Trolleys and shelf edges must not break the ultraviolet tubes on a robot's sides. Each tube stands upright in a metal trough whose lips are 121 mm apart inside and 1.5 mm thick. The glass ends 4.5 mm behind the lips' front edges. Guards stand 280 mm apart along the tube and fasten to the lips, from outside, with M3 screws 8 mm behind the front edge. One guard must take 100 N on its middle without staying bent, and keep 20 mm away from the glass. It may stand 40 mm out from the lips, should shade little light, and comes off whenever a tube is changed. With ten on each robot, 500 are needed a year.

Thin wire shades least, so the guard is a single 4 mm wire, bent to a flat U. It crosses the tube at a slant, dropping 140 mm from lip to lip, so that one wire protects more of the tube's length.

The slanting span is 184 mm. With 100 N in the middle and ends free to turn, the moment is 4,600 N mm and the stress 730 MPa. Soft stainless wire would stay bent. Grade 420 is formed soft, then hardened and tempered, and springs back. It gives 5 mm, which leaves about 28 mm to the glass. The wire's outer side is 33 mm ahead of the lips.

The ends are coined flat, 1.6 mm thick and 7.8 mm wide, so they lie inside the lips, and are tapped M3 before hardening. No loose nuts are needed behind the sheet. The thread has only about three turns, enough for a screw loaded mainly in shear.

CAD program (build123d, mm):

```python
"""Guard. Hardened wire: 100 N on its middle bend it by 5 mm, at 730 MPa. With the guards unscrewed, the lamp lifts off its holder and comes out forward.
x runs outward from the robot's middle, with the lips' front edges at 213; z points up from the guard's mid-height."""

from build123d import *

RIGHT = (1, 0, 0)
FRONT = (0, 1, 0)
UP = (0, 0, 1)
BAR_SHEET = 1.5
BAR_LIP = 213
BAR_HALF = 62
GUARD_WIRE, GUARD_X, GUARD_DROP, GUARD_BEND, GUARD_LAP = 4, 244, 140, 10, 14
GUARD_FLAT, GUARD_SCREW_X = (15, 1.6, 7.8), 205  # its coined ends: length, thickness, width
BAR_INSIDE = BAR_HALF - BAR_SHEET


def seat(at, way):
    """A place whose z points along way."""
    return Location(Plane(at, z_dir=way))


def drill(d, depth, points, way=UP):
    """Flat-bottomed holes into a face that looks along way."""
    with Locations(*[seat(at, way) for at in points]):
        Cylinder(d / 2, depth, align=(Align.CENTER, Align.CENTER, Align.MAX), mode=Mode.SUBTRACT)


def guard_line():
    """Corners of a guard: out from one lip, slanting across the lamp, and back to the other."""
    y, z = BAR_INSIDE - GUARD_FLAT[1] / 2, GUARD_DROP / 2
    return [(BAR_LIP - GUARD_LAP, -y, z), (GUARD_X, -y, z), (GUARD_X, y, -z), (BAR_LIP - GUARD_LAP, y, -z)]


(length, *flat), (start, *corners, finish) = GUARD_FLAT, guard_line()
ends, round_from = [Plane(at, x_dir=FRONT, z_dir=RIGHT) for at in (start, finish)], length + 1.2 * GUARD_WIRE
with BuildPart() as part:
    with BuildLine():
        FilletPolyline(ends[0].offset(round_from).origin, *corners, ends[1].offset(round_from).origin, radius=GUARD_BEND)
    with BuildSketch(ends[0].offset(round_from)):
        Circle(GUARD_WIRE / 2)
    sweep()
    for plane in ends:
        with BuildSketch(plane):
            SlotOverall(*flat[::-1], rotation=90)
        extrude(amount=length)
        with BuildSketch(plane.offset(length)):
            SlotOverall(*flat[::-1], rotation=90)
        with BuildSketch(plane.offset(round_from)):
            Circle(GUARD_WIRE / 2)
        loft()
    drill(3, 200, [(GUARD_SCREW_X, 100, at[2]) for at in (start, finish)], FRONT)

result = part.part
```
